Six of these frames surround a hub, every 60 degrees, each holding a wafer face down over an ion beam. Datum: the jig's axis and the hub's underside.

The wafer is 50.8 across and 0.28 thick with a 15.9 flat, centred 88 out. At least a 40 mm circle must be etched with the beam up to 45° off square. Tweezers must get under its edge. A lid 2 thick closes it from above: 68.5 wide, from 56.75 to 120.75 out, with M2 × 4 screws 92 out and 32 either side, and 118.5 out on the centreline. The lid carries a 1 mm pad, 50 across, to be squeezed 10 to 25 %.

The hub's flat is 47.5 out; the frame's root rests on it. A hinge bracket lies on top, 9 up, as far as 56.5 out, with M3 screws 52.5 out and 11 either side. Keep 2 off the bench and inside radius 135. Argon, 1e-7 mbar, 120 a year.

The pocket's depth sets the pad's squeeze, so floor and pocket are milled in one set-up, in 304. At 1.1 deep it leaves 0.82 for the pad, 18 %.

The frame runs from 3 to 9 up: 6 thick, with a 2.5 floor for the M2 threads and a 2 mm rim around the lid. Its tip is at radius 123. Near the root the sides taper to leave 0.8 between neighbours.

The pocket is 51.5 across and keys the flat, with a 0.8 lead-in. Its window is 46, in a ledge 1.4 thick. A 0.6 bevel below cuts the shade at 45° from 1.4 to 0.8 mm, so about 43.7 mm is always etched even with the wafer off centre. An 8 mm notch at the flat goes 0.5 below the ledge for tweezers.

The M3 heads sink into counterbores 3.4 deep from below. Recess corners are 2.5 or more, for the cutter.

The model, in FreeCAD:

```python
"""Petal frame.

The origin is below the wafer's centre, on the frame's underside: 88 out from the jig's axis and 3 up from the hub's underside. +Y points outward.
"""

from math import cos, radians, sqrt, tan

import FreeCAD as App
import Part
from FreeCAD import Vector

M2 = 2
M3_CLEAR = 3.4
HUB_APOTHEM = 47.5
FRAME_T, RIM, TIP_R = 6, 2, 123
PETAL_HALF, SHOULDER_AT, MITRE_AT, MITRE_GAP = 36.5, 76, 59.5, 0.8
MITRE_R, SHOULDER_R, CORNER_R = 10, 40, 4
RECESS_AT, RECESS_HALF, RECESS_ROOT_R, RECESS_TIP_R = 56.5, 31.5, 5, 2.5
FLOOR_T = 2.5
SIDE_SCREW_HALF, SIDE_SCREW_AT, TIP_SCREW_AT = 32, 92, 118.5
WAFER_D = 50.8
WAFER_FLAT = 15.9
WAFER_AT, POCKET_PLAY, POCKET_DEPTH, POCKET_LEAD_IN, POCKET_R = 88, 0.35, 1.1, 0.8, 8  # wafer pocket 51.5, which keys the flat
FLAT_ANGLE, NOTCH_W, NOTCH_AT, NOTCH_UNDER = 45, 8, 33, 0.5  # a notch at the flat lets tweezers under the wafer
WINDOW_D, WINDOW_BEVEL = 46, 0.6  # bevelled to let a slanting beam in
BRACKET_SCREW_HALF, BRACKET_SCREW_AT = 11, 52.5
COUNTERBORE_D, COUNTERBORE_DEPTH = 6, 3.4
PLATE_SCREWS = [(-SIDE_SCREW_HALF, SIDE_SCREW_AT - WAFER_AT), (0, TIP_SCREW_AT - WAFER_AT), (SIDE_SCREW_HALF, SIDE_SCREW_AT - WAFER_AT)]
BRACKET_SCREWS = [(s * BRACKET_SCREW_HALF, BRACKET_SCREW_AT - WAFER_AT) for s in (-1, 1)]


def upright_edges(shape, height):
    return [e for e in shape.Edges if abs(e.CenterOfMass.z - height / 2) < 0.01]


def leaf(side, tip_r, corner_r, height):
    """A petal's shape about the wafer's centre: one side as (half, at, radius) from the root, and a tip that is round about the jig's axis."""
    half = side[-1][0]
    side = [*side, (half, sqrt(tip_r**2 - half**2), corner_r)]
    right = [Vector(x, at - WAFER_AT, 0) for x, at, _ in side]
    left = [Vector(-p.x, p.y, 0) for p in reversed(right)]
    tip = Part.Arc(right[-1], Vector(0, tip_r - WAFER_AT, 0), left[0]).toShape()
    wire = Part.Wire(Part.makePolygon([*left, *right]).Edges + [tip])
    solid = Part.Face(wire).extrude(Vector(0, 0, height))
    for _, at, radius in side:
        if radius:
            corners = [e for e in upright_edges(solid, height) if abs(e.CenterOfMass.y + WAFER_AT - at) < 0.01]
            solid = solid.makeFillet(radius, corners)
    return solid


def frame_outline(height):
    root, mitre = (at * tan(radians(30)) - MITRE_GAP / 2 / cos(radians(30)) for at in (HUB_APOTHEM, MITRE_AT))
    side = [(root, HUB_APOTHEM, 0), (mitre, MITRE_AT, MITRE_R), (PETAL_HALF, SHOULDER_AT, SHOULDER_R)]
    return leaf(side, TIP_R, CORNER_R, height)


def recess_outline(height, play=0):
    """The recess inside a frame's rim; less the play, the lid."""
    side = [(RECESS_HALF - play, RECESS_AT + play, RECESS_ROOT_R - play), (PETAL_HALF - RIM - play, SHOULDER_AT, SHOULDER_R)]
    return leaf(side, TIP_R - RIM - play, RECESS_TIP_R - play, height)


def wafer_outline(height, play=0):
    """A wafer with its flat; with the play, its pocket."""
    radius = WAFER_D / 2 + play
    flat_at = sqrt(WAFER_D**2 - WAFER_FLAT**2) / 2 + play
    flat_half = sqrt(radius**2 - flat_at**2)
    start, end = Vector(flat_at, flat_half, 0), Vector(flat_at, -flat_half, 0)
    wire = Part.Wire([Part.Arc(start, Vector(-radius, 0, 0), end).toShape(), Part.makeLine(end, start)])
    solid = Part.Face(wire).extrude(Vector(0, 0, height))
    if play:
        solid = solid.makeFillet(POCKET_R, upright_edges(solid, height))
    return solid.rotated(Vector(0, 0, 0), Vector(0, 0, 1), FLAT_ANGLE)


def notch_outline(height):
    """The notch from the wafer's centre to its round end."""
    r = NOTCH_W / 2
    sides = Part.makePolygon([Vector(NOTCH_AT, r, 0), Vector(0, r, 0), Vector(0, -r, 0), Vector(NOTCH_AT, -r, 0)])
    end = Part.Arc(Vector(NOTCH_AT, -r, 0), Vector(NOTCH_AT + r, 0, 0), Vector(NOTCH_AT, r, 0)).toShape()
    solid = Part.Face(Part.Wire(sides.Edges + [end])).extrude(Vector(0, 0, height))
    return solid.rotated(Vector(0, 0, 0), Vector(0, 0, 1), FLAT_ANGLE)


frame = frame_outline(FRAME_T)
frame = frame.cut(recess_outline(FRAME_T).translated(Vector(0, 0, FLOOR_T)))

frame = frame.cut(wafer_outline(POCKET_DEPTH, POCKET_PLAY).translated(Vector(0, 0, FLOOR_T - POCKET_DEPTH)))
pocket_rim = [
    e for e in frame.Edges
    if abs(e.CenterOfMass.z - FLOOR_T) < 0.01 and e.CenterOfMass.distanceToPoint(Vector(0, 0, FLOOR_T)) < WAFER_D / 2 + 1
]
frame = frame.makeChamfer(POCKET_LEAD_IN, pocket_rim)

notch_depth = POCKET_DEPTH + NOTCH_UNDER
frame = frame.cut(notch_outline(notch_depth).translated(Vector(0, 0, FLOOR_T - notch_depth)))

frame = frame.cut(Part.makeCylinder(WINDOW_D / 2, FRAME_T))
frame = frame.cut(Part.makeCone(WINDOW_D / 2 + WINDOW_BEVEL, WINDOW_D / 2, WINDOW_BEVEL))

for x, y in PLATE_SCREWS:
    frame = frame.cut(Part.makeCylinder(M2 / 2, FRAME_T, Vector(x, y, 0)))
for x, y in BRACKET_SCREWS:
    frame = frame.cut(Part.makeCylinder(M3_CLEAR / 2, FRAME_T, Vector(x, y, 0)))
    frame = frame.cut(Part.makeCylinder(COUNTERBORE_D / 2, COUNTERBORE_DEPTH, Vector(x, y, 0)))

result = frame
Part.show(result)
```
